The fan of a robot vacuum blows into an open-topped chamber on the chassis, and we need its lid. Datum: the top of the chamber's walls, on the robot's centre line, at the inner face of the front wall. X is to the robot's left, Y to the rear.

- Wall faces are given at the foot; draft takes 0.3 off each by the top. Side walls: inner faces at x = ±40, outer at ±42.6. The front wall's outer face is at y = -2.6. At the rear the robot's rim curves past, its inside 171.2 mm from a point at y = -99.
- Bosses for 2.9 mm screws, level with the walls: (±30, 41) and (12, 9).
- The fan's nozzle lies in a notch in the right wall, open at the top, from y = 9.6 to 30.4. It reaches in to x = -38, and its top is 0.2 below the datum. Behind it a baffle, level with the walls, runs from the right wall to x = 18, between y = 33 and 35.4.
- A post 11 mm across rises past the lid at (-47.5, 51).
- A foam block, 80 wide and 10 thick, stands between y = 51.2 and the rear vents, as high as the chamber, which is 24.5. Air pushes it about, and it must stay there.
- A small motor hangs over the left edge, 3.7 above the datum.

With blocked vents the pressure can reach 12 kPa. 100,000 a year.

The lid is a flat PC-ABS plate, 2 mm thick, that rests on the chamber's walls and follows the rim's curve 0.5 mm inside it. That leaves 1.7 mm under the motor.

Blocked vents are the worst load. Over the 60 mm between the two rear screws, 12 kPa bends a strip of the plate with 0.012 × 60² / 8 = 5.4 N mm per mm, or 8 MPa. That is safe without stiffening ribs. The front right corner, over 40 mm from any screw, may lift and leak a little, which needs a test. Over the fan's nozzle, a slit 0.2 mm high and 20.8 long leaks even while the lid lies flat, and the test must take it in.

One rib does stand underneath, 76 mm long, 1.6 thick and 5 deep, with its rear face at y = 51. It keeps the foam's upper edge from creeping forward, away from the vents. Its root is rounded by 0.5 mm. The rib alone wouldn't keep the foam in place: the lower 19.5 mm of the foam's front would be free to creep forward. So before the lid is screwed down, the foam's top is glued to its underside, right behind the rib, with acrylic tape 80 mm long and 10 wide. The tape has no solvent that could crack PC-ABS. The air flows to the rear, and only eddies push the foam forward. Even 100 Pa on its whole rear face, or 0.2 N, would move the foot of a soft foam (modulus about 0.1 MPa) by just 0.2 × 24.5³ / (8 × 0.1 × 80 × 10³ / 12) = 0.6 mm. The foam comes out with the lid.

Three 3.2 mm holes take the screws, and a shallow nick in the right edge clears the post. The shape has no undercuts, so a simple two-part injection mould makes it.

The model, in build123d:

```python
"""Exhaust cover, in the robot's coordinates: the brief's datum lies at (0, 99, 46), and the axes point the same ways."""

from build123d import *

LEFT, RIGHT = SIDES = 1, -1
FAR = 400  # beyond every piece
DRAFT = 0.6  # degrees, on the rib
INNER_WALL = 2
CLEAR = 3.2
FLANGE_R = 171.2
SHELL_POSTS = [*((s * x, y) for s in SIDES for x, y in ((76, -128), (129.5, 80.5))), (74, 129.5), (-47.5, 150)]
EXHAUST_X, EXHAUST_Y, EXHAUST_Z, EXHAUST_SCREWS = 40, 99, 46, [(30, 140), (-30, 140), (12, 108)]


def outline(points, r=0):
    with BuildSketch() as sketch:
        with BuildLine():
            Polyline(*points, close=True)
        make_face()
        if r:
            fillet(sketch.vertices(), r)
    return sketch.sketch


def rect(x0, x1, y0, y1, r=0):
    return outline([(x0, y0), (x1, y0), (x1, y1), (x0, y1)], r)


def discs(d, *centres):
    with BuildSketch() as sketch:
        with Locations(*centres or [(0, 0)]):
            Circle(d / 2)
    return sketch.sketch


def prism(sketch, z0, z1, draft=DRAFT, on=Plane.XY):
    """A sketch extruded from z0 to z1 over a plane; it narrows toward z1 by the draft."""
    solids = []
    for face in sketch.faces():
        solid = extrude(face if face.normal_at().Z > 0 else -face, abs(z1 - z0), taper=draft, mode=Mode.PRIVATE).solid()
        solids.append(on.offset(z0).location * (solid if solid.center().Z * (z1 - z0) > 0 else solid.mirror(Plane.XY)))
    return Part(solids)


def pad(sketch, z0, z1, draft=DRAFT, on=Plane.XY):
    add(prism(sketch, z0, z1, draft, on).solids())


def pocket(sketch, z0, z1, draft=DRAFT, on=Plane.XY):
    add(prism(sketch, z0, z1, draft, on).solids(), mode=Mode.SUBTRACT)


def plate(sketch, z0, z1, on=Plane.XY):
    pad(sketch, z0, z1, 0, on)


def pierce(sketch, z0, z1, on=Plane.XY):
    pocket(sketch, z0, z1, 0, on)


def rooted(sketch, z0, z1, r, draft=DRAFT):
    """Walls that stand on the level z0, with a fillet round their roots."""
    ground = prism(rect(-FAR, FAR, -FAR, FAR), z0, 2 * z0 - z1, 0)
    whole = (ground + prism(sketch, z0, z1, draft)).solid()
    roots = whole.edges().filter_by_position(Axis.Z, z0 - 0.01, z0 + 0.01).filter_by(lambda edge: (edge @ 0).length < FAR)
    return Part(whole.fillet(r, roots).cut(ground).solids())


with BuildPart() as cover:
    plate(rect(-EXHAUST_X - 2.4, EXHAUST_X + 2.4, EXHAUST_Y - 2.4, FAR) & discs(2 * FLANGE_R - 1), EXHAUST_Z, EXHAUST_Z + INNER_WALL)
    add(rooted(rect(-EXHAUST_X + 2, EXHAUST_X - 2, 148.4, 150), EXHAUST_Z, EXHAUST_Z - 5, 0.5))  # keeps the foam at the vents, together with the tape right behind it
    pierce(discs(CLEAR, *EXHAUST_SCREWS) + discs(11.4, SHELL_POSTS[-1]), EXHAUST_Z, EXHAUST_Z + INNER_WALL)

result = cover.part
```
